This piece insulates one end of a stepper motor's stator and shapes its coils. The same piece goes in from both ends: 60,000 a year.

Datum is the end of the steel stack, which is 28 mm long. It has eight poles 4 mm wide, 45° apart. The slots between them run from 14.3 to 19.1 mm from the axis, with mouths of 1.4 mm for the winding needle. Each pole gets 53 turns of 0.375 mm wire in seven layers, about 2.5 mm high.

At the rear end sixteen round pins, 0.6 mm thick, stand beside the poles, 17.8 mm out along the pole's axis and 6.45 mm to each side. They hold the coil ends and a circuit board whose underside is 3.8 mm above the stack. The front cap leaves 5.5 mm above the stack, 39 mm across flats.

Winding temperature: about 107 °C at full standing current, which the motor is rated to hold with its flange on metal; 70 °C at half, in free air.

Moulded in heat-stabilised PA66, the piece is tough enough to be pushed into the slots and to grip pins. The material is good for about 120 °C in long service, 13 °C above the winding at full standing current. Plain PA6 is good for only about 100 °C, 7 °C short.

The slot liners are 11 mm deep and taper from 0.82 to 0.63 mm, so they fill and leave the mould. From both ends they cover 22 of the 28 mm, and the taut wire spans the rest clear of the steel.

Above the stack, walls 3.8 mm high hold the end turns on both sides and carry the board. A 0.7 mm bridge with rounded edges lifts the wire over each pole, so the turns reach about 3.2 mm. The outer wall has a ramp beside each pole, where the coil's start runs down past the finished turns.

Corner posts 2.4 mm high have bores of 0.52 mm (+0.06/0), 1.8 mm deep. Every pin is 0.02 to 0.08 mm tight, so the board's load stays off the wire.

The part in build123d (millimetres):

```python
"""Winding frame, of heat-stabilised PA66. z = 0 lies on the stack's end: slot liners below it, coil walls above."""

import math
from build123d import *

POLES = 8
POLE_WIDTH = 4
SHOE_BACK = 14.3  # from the axis
SLOT_BACK = 19.1  # from the axis
SLOT_MOUTH = 1.4
LINER_PLAY, LINER, LINER_LENGTH, LINER_DRAFT = 0.02, 0.82, 11, 0.5
FRAME_HEIGHT, FRAME_DRAFT = 3.8, 1
BRIDGE = 0.7  # carries the end turns over a pole
COIL_CORNER = 0.65
POST_FOOT, POST_SIDE, POST_HEIGHT = 16.8, 5.6, 2.4  # the corner posts: from the axis, from a pole's middle, high
PIN_IN = 1.8
PIN_BORE = 0.52
COIL_PINS = [(17.8, side * 6.45) for side in (-1, 1)]  # start and finish of the coil on +x
RAMP_START = 2.3
RAMP_FOOT = 3.7


def slope(degrees):
    return math.tan(math.radians(degrees))


def turned(point, degrees):
    """A point of the plane, turned about the axis."""
    c, s = math.cos(math.radians(degrees)), math.sin(math.radians(degrees))
    return point[0] * c - point[1] * s, point[0] * s + point[1] * c


def octagon(flat):
    with BuildSketch() as sketch:
        RegularPolygon(flat, POLES, major_radius=False, rotation=180 / POLES)
    return sketch.sketch


def slot_corners(lining=0):
    """The winding slot between the poles at 0 and 45 degrees, inside a lining of that thickness."""
    near, side, far = SHOE_BACK + lining, POLE_WIDTH / 2 + lining, SLOT_BACK - lining
    half = [(near, near * slope(180 / POLES)), (near, side), (far, side), (far, far * slope(180 / POLES))]
    return half + [turned((x, -y), 360 / POLES) for x, y in half[2:0:-1]]


def slot_body(lining, height, lean):
    """The slot as a body from z = 0 to height, whose walls lean in by that angle."""
    with BuildPart() as slot:
        for z in (0, height):
            with BuildSketch(Plane.XY.offset(z)):
                Polygon(*slot_corners(lining + abs(z) * slope(lean)), align=None)
        loft(ruled=True)
    return slot.part


def pin_places():
    return [turned(pin, pole * 360 / POLES) for pole in range(POLES) for pin in COIL_PINS]


lining = LINER_PLAY + LINER
with BuildPart() as liner:
    add(slot_body(LINER_PLAY, -LINER_LENGTH, LINER_DRAFT))
    add(slot_body(lining, -LINER_LENGTH, -LINER_DRAFT), mode=Mode.SUBTRACT)
with BuildPart() as frame:
    # outer wall and the flanges behind the pole shoes
    for outer, inner in ((SLOT_BACK - LINER_PLAY, SLOT_BACK - lining), (SHOE_BACK + lining, SHOE_BACK + LINER_PLAY)):
        extrude(octagon(outer), amount=FRAME_HEIGHT, taper=FRAME_DRAFT)
        extrude(octagon(inner), amount=FRAME_HEIGHT, taper=-FRAME_DRAFT, mode=Mode.SUBTRACT)
    # a bridge over each pole
    with BuildSketch(Plane.YZ.offset(SHOE_BACK + lining / 2), mode=Mode.PRIVATE) as arch:
        Rectangle(POLE_WIDTH + 2 * lining, BRIDGE, align=(Align.CENTER, Align.MIN))
        fillet(arch.vertices().group_by(Axis.Y)[-1], COIL_CORNER)
    bridge = extrude(arch.sketch, amount=SLOT_BACK - SHOE_BACK - lining, mode=Mode.PRIVATE)
    with PolarLocations(0, POLES):
        add(bridge)
        add(liner.part)
    # the mouths through which the winding needle passes
    with BuildPart(mode=Mode.PRIVATE) as mouth:
        with BuildSketch():
            Rectangle(3, SLOT_MOUTH + 0.1)
        extrude(amount=FRAME_HEIGHT, taper=-FRAME_DRAFT)
        with BuildSketch():
            Rectangle(3, SLOT_MOUTH + 0.1)
        extrude(amount=-LINER_LENGTH, taper=-LINER_DRAFT)
    with PolarLocations(SHOE_BACK + 1.5, POLES, start_angle=180 / POLES):
        add(mouth.part, mode=Mode.SUBTRACT)
    # the outer wall is cut down for each coil's start, and beside the pins
    top, lean, corner = FRAME_HEIGHT + 1, FRAME_HEIGHT * slope(FRAME_DRAFT), SLOT_BACK * slope(180 / POLES) + 0.3
    with BuildPart(mode=Mode.PRIVATE) as notches:
        with BuildSketch(Plane.YZ.offset(SLOT_BACK - lining - 0.02)):
            Polygon((-corner, top), (-corner, POST_HEIGHT), (-POST_SIDE - 0.1, POST_HEIGHT), (-RAMP_FOOT, 0.1), (-RAMP_START, 0.1), (lean - RAMP_START, top), align=None)
            Polygon((POST_SIDE - lean, top), (POST_SIDE, POST_HEIGHT), (corner, POST_HEIGHT), (corner, top), align=None)
        extrude(amount=2 * lining)
    with PolarLocations(0, POLES):
        add(notches.part, mode=Mode.SUBTRACT)
    # corner posts, each cored for the pins of the coils on its two sides
    back = SLOT_BACK - LINER_PLAY - LINER / 2
    half = [(POST_FOOT, POST_FOOT * slope(180 / POLES)), (POST_FOOT, POST_SIDE), (back, POST_SIDE), (back, back * slope(180 / POLES))]
    with BuildSketch():
        with PolarLocations(0, POLES):
            Polygon(*half, *[turned((x, -y), 360 / POLES) for x, y in half[2:0:-1]], align=None)
    extrude(amount=POST_HEIGHT, taper=FRAME_DRAFT)
    with Locations(*[(x, y, POST_HEIGHT) for x, y in pin_places()]):
        CounterSinkHole(PIN_BORE / 2, PIN_BORE / 2 + 0.1, PIN_IN, counter_sink_angle=60)

result = frame.part
```
